This bracket holds a belt drive at the rear right corner of a granite slab. The belt runs forward along the slab's right flank and moves a measuring bridge.

Datum: the corner of rear face and flank, and the slab's top.

- Slab: four M8 threads in the rear face, 35 and 85 mm inboard, 133 and 197 mm below the top.
- Drive: its shaft is level and square to the flank, 90 mm behind the slab and 165 mm down. Its housing bolts on from inboard, its face 8 mm inside the flank's plane, with four M6 threads on a 60 mm square round the shaft.
- A pulley of 42 mm diameter must pass through to the outside. The 15 mm belt is centred 17 mm outside the flank.
- Loads: 600 N belt pull towards the slab; the drive weighs about 3 kg.
- 40 a year.

Two faces at right angles are wanted, one on the slab and one for the housing, so a length of aluminium angle does the job with no welding and little milling. I take 140 × 100 × 8 mm in 6061-T6 and saw off 100 mm.

The long leg stands out behind the slab, flush with the flank, and reaches 50 mm past the shaft. A 44 mm hole lets the pulley through with 1 mm all round. That leaves 56 mm of width beside the hole. The belt runs 21 mm from the leg's middle plane, so 600 × 21 = 12.6 N m bends that section: 21 MPa, which is low.

The four M6 holes are countersunk on the belt's side. The belt's edge passes 9.5 mm away, and flush heads keep that gap whole. Four plain 9 mm holes in the short leg take the M8 screws.

The model, in FreeCAD:

```python
"""Drive angle. The origin is the middle of the slab's top, with x to the right, y to the rear and z up; the corner of rear face and flank is at x = 700, y = 1215."""

import FreeCAD as App
import Part
from FreeCAD import Vector

SLAB_W = 1400
SLAB_L = 2430
FLANK = SLAB_W / 2
DRIVE_WALL = 8
PULLEY_HOLE = 44
Y_SHAFT = (1305, -165)
ANGLE_W, ANGLE_H, ANGLE_L = 140, 100, 100
X, Y, Z = Vector(1, 0, 0), Vector(0, 1, 0), Vector(0, 0, 1)
CLEAR = {3: 3.4, 4: 4.5, 5: 5.5, 6: 6.6, 8: 9, 10: 11}
BOTH = (-1, 1)


# A screw's seat has its origin under the head, or level with the head's top if it is countersunk.

def bore(d, depth, places, up):
    return [Part.makeCylinder(d / 2, depth, p, -up) for p in places]


def clearance(seats, size, grip, up):
    """Clearance holes under screw heads."""
    return bore(CLEAR[size], grip, seats, up)


def countersink(seats, size, up):
    return [Part.makeCone(1.12 * size, size / 2, 0.62 * size, p, -up) for p in seats]


def countersunk(seats, size, grip, up):
    return clearance(seats, size, grip, up) + countersink(seats, size, up)


UNIT_SCREWS = [Vector(FLANK, Y_SHAFT[0] + 30 * i, Y_SHAFT[1] + 30 * j) for i in BOTH for j in BOTH]
ANGLE_SCREWS = [Vector(x, SLAB_L / 2 + DRIVE_WALL, Y_SHAFT[1] + 32 * s) for x in (615, 665) for s in BOTH]


def drive_seat():
    return bore(PULLEY_HOLE, DRIVE_WALL, [Vector(FLANK, *Y_SHAFT)], X) + countersunk(UNIT_SCREWS, 6, DRIVE_WALL, X)


back, t = SLAB_L / 2, DRIVE_WALL
corners = [(FLANK, back), (FLANK, back + ANGLE_W), (FLANK - t, back + ANGLE_W), (FLANK - t, back + t), (FLANK - ANGLE_H, back + t), (FLANK - ANGLE_H, back)]
bottom = Y_SHAFT[1] - ANGLE_L / 2
section = Part.Face(Part.makePolygon([Vector(x, y, bottom) for x, y in corners + corners[:1]]))
angle = section.extrude(Z * ANGLE_L)
for tool in clearance(ANGLE_SCREWS, 8, t, Y) + drive_seat():
    angle = angle.cut(tool)

result = angle
Part.show(result)
```
